A plastic roller inside a linear axis's carriage needs an axle that a fitter can take out from the side when the cover strip is changed. Distances are from the carriage's near side.

- Carriage: 40 mm wide. Near wall 3.5 mm thick with a plain 3.05 mm hole; far wall from 36.5 to 40 mm, threaded M3.
- Roller: 32 mm long, bore 3.1 mm, centred between the walls, turning at up to about 560 rpm without grease.
- Load: the few newtons that push a strip into its slot.
- Nothing may stand out on either side, as brackets pass close by.
- Damp and chips outside, 0 to 80 °C.
- Two in each axis, so 2000 a year.

Ground 3 mm rod in stainless 303 already has the right diameter and a smooth surface for the roller, so I only saw it to length and work the ends. 303 cuts and threads easily, and it resists rust where its ends are exposed.

At 40 mm long it finishes flush with both sides of the carriage. The far end has 4 mm of M3 thread: enough to fill the 3.5 mm wall, and ending where the centred roller begins, so the roller runs on plain rod but for its end play.

A head would stand out, so the near end has a hexagon socket for a 1.5 mm key, 2 mm deep, with a drilled hole under it to take the broach's chips. Both ends are chamfered by 0.3 mm to find their holes. With no shoulder to tighten against, the thread is held by medium thread lock, which still lets the axle be unscrewed.

The model, in build123d:

```python
"""Press axle. Its threaded end lies on z = 0, its hexagon socket at the top."""

from build123d import *

WIDTH = 40
PIN_D = 3
REAM_ROOM = 0.6
AXLE_KEY = 1.5
AXLE_SOCKET = 2
AXLE_EDGE = 0.3
ON_BASE = (Align.CENTER, Align.CENTER, Align.MIN)
HANGING = (Align.CENTER, Align.CENTER, Align.MAX)


def bore(d, depth, lead_in=0):
    """A flat-bottomed hole under each of the current places."""
    Cylinder(d / 2, depth, align=HANGING, mode=Mode.SUBTRACT)
    if lead_in:
        Cone(d / 2, d / 2 + lead_in, lead_in, align=HANGING, mode=Mode.SUBTRACT)


def solid_pin(d, length, edge=0.3):
    with BuildPart() as pin:
        Cylinder(d / 2, length, align=ON_BASE)
        chamfer(pin.edges().filter_by(GeomType.CIRCLE), edge)
    return pin.part


with BuildPart() as axle:
    add(solid_pin(PIN_D, WIDTH, AXLE_EDGE))
    with BuildSketch(Plane.XY.offset(WIDTH)):
        RegularPolygon(AXLE_KEY / 2, 6, major_radius=False)
    extrude(amount=-AXLE_SOCKET, mode=Mode.SUBTRACT)
    with Locations((0, 0, WIDTH)):
        bore(AXLE_KEY, AXLE_SOCKET + REAM_ROOM)

result = axle.part
```
